- The last pivot of a microscope arm: it stands in the outer link and turns in the link below.
- Datum: the outer link's underside, counting downwards. Above it, the aluminium link has a blind bore, 18.00 mm wide and 25.5 deep.
- Below it follow a 1 mm thrust washer with a 16.4 mm hole, a PTFE-lined bush of 16 mm bore from 1.25 to 26.25, and a friction washer from 26.5 to 28.
- The friction washer's hole is 16.2 mm round with flats 13.2 apart. It must not turn on the pin.
- A spring presses on that washer only. Its retainer has an M8 stud that ends at 16.15, pulls with 210 N and is screwed further in as parts wear.
- Bending: 27 N m at worst.
- Play may lower the post, 101 mm away, by 0.2 mm.
- 1,000 a year, for indoor use without oil.

One end has to sit fast and the other has to run true in a dry bush, so the pin is turned from bar and its journal ground.

**Seat.** At 18.04 mm it is pressed into the 18.00 bore. The bore is blind, so a 4 mm hole right through the pin lets the air out.

**Journal.** It measures 15.97. The play of 0.03 over a 25 mm bush lowers the post by 0.03 / 25 × 101 = 0.12 mm. A cone 2 mm long leads down from the seat inside the bore; the grinding wheel runs out there, and the journal is full size from the link's face on.

**Tip.** Two flats 13 mm apart key the friction washer. The pin ends at 27.5, half a millimetre short of the washer's far face, so the spring can't land on the pin. The M8 thread is 16 deep, over 4 mm more than the stud fills, so the stud can't bottom as wear is taken up.

Bending gives 27,000 / 398 mm³ = 68 MPa. That is about a tenth of the yield of 42CrMo4, so a plainer steel would carry it too. The pin is blackened.

CAD program (OpenSCAD, mm):

```openscad
// Wrist pin. The hole lets the air out of the blind seat.

$fn = 96;

EDGE = 0.5;  // chamfer at the seat's end
BREAK = 0.3;  // and at the tip
PITCH = [[5, 0.8], [8, 1.25], [10, 1.5], [12, 1.75]];  // ISO 261 coarse threads
CORE = [[5, 4.2], [8, 6.8], [12, 10.2]];  // their tap drills
LINK_H = 30;
RECESS_H = 4.5;
SHIM_T = 1;
EYE_D = 18;
EYE_FIT = 0.04;
JOURNAL_D = 16;
JOURNAL_PLAY = 0.03;  // ground
PIN_CONE = 2;
PIN_THREAD = 16;
VENT_D = 4;
KEY_AF = 13;
KEY_L = 1.5;
KEY_IN = 1;
RETAINER_M = 8;
EYE_L = LINK_H - RECESS_H;
PIN_TOP = SHIM_T + EYE_L + KEY_IN;
EPS = 0.01;  // overlap of the cutters

// Height of a twist drill's point.
function point(d) = d / 2 / tan(59);

// The room that a twist drill leaves, down from z = 0.
module drilled(d, depth) {
    rotate_extrude()
        polygon([
            [0, -depth - point(d)],
            [d / 2, -depth],
            [d / 2, EPS],
            [0, EPS]
        ]);
}

// A blind thread with its tap drill two pitches deeper.
module tapped(m, depth) {
    translate([0, 0, -depth])
        cylinder(d = m, h = depth + EPS);
    drilled(lookup(m, CORE), depth + 2 * lookup(m, PITCH));
}

// Seat and journal, with a cone between them and two flats at the tip; z = 0 is the underside of the link that holds the pin.
// The pin is drawn upside down: z grows towards the tip, which points down in the arm.
module plain_pin() {
    seat = (EYE_D + EYE_FIT) / 2;
    journal = (JOURNAL_D - JOURNAL_PLAY) / 2;
    difference() {
        rotate_extrude()
            polygon([
                [0, -EYE_L],
                [seat - EDGE, -EYE_L],
                [seat, -EYE_L + EDGE],
                [seat, -PIN_CONE],
                [journal, 0],
                [journal, PIN_TOP - BREAK],
                [journal - BREAK, PIN_TOP],
                [0, PIN_TOP]
            ]);
        for (side = [1, -1])
            translate([0, side * (KEY_AF + JOURNAL_D) / 2, PIN_TOP - KEY_L / 2 + EPS / 2])
                cube([JOURNAL_D, JOURNAL_D, KEY_L + EPS], center = true);
        translate([0, 0, PIN_TOP])
            tapped(RETAINER_M, PIN_THREAD);
    }
}

difference() {
    plain_pin();
    translate([0, 0, -EYE_L - EPS])
        cylinder(d = VENT_D, h = EYE_L + PIN_TOP + 2 * EPS);
}
```
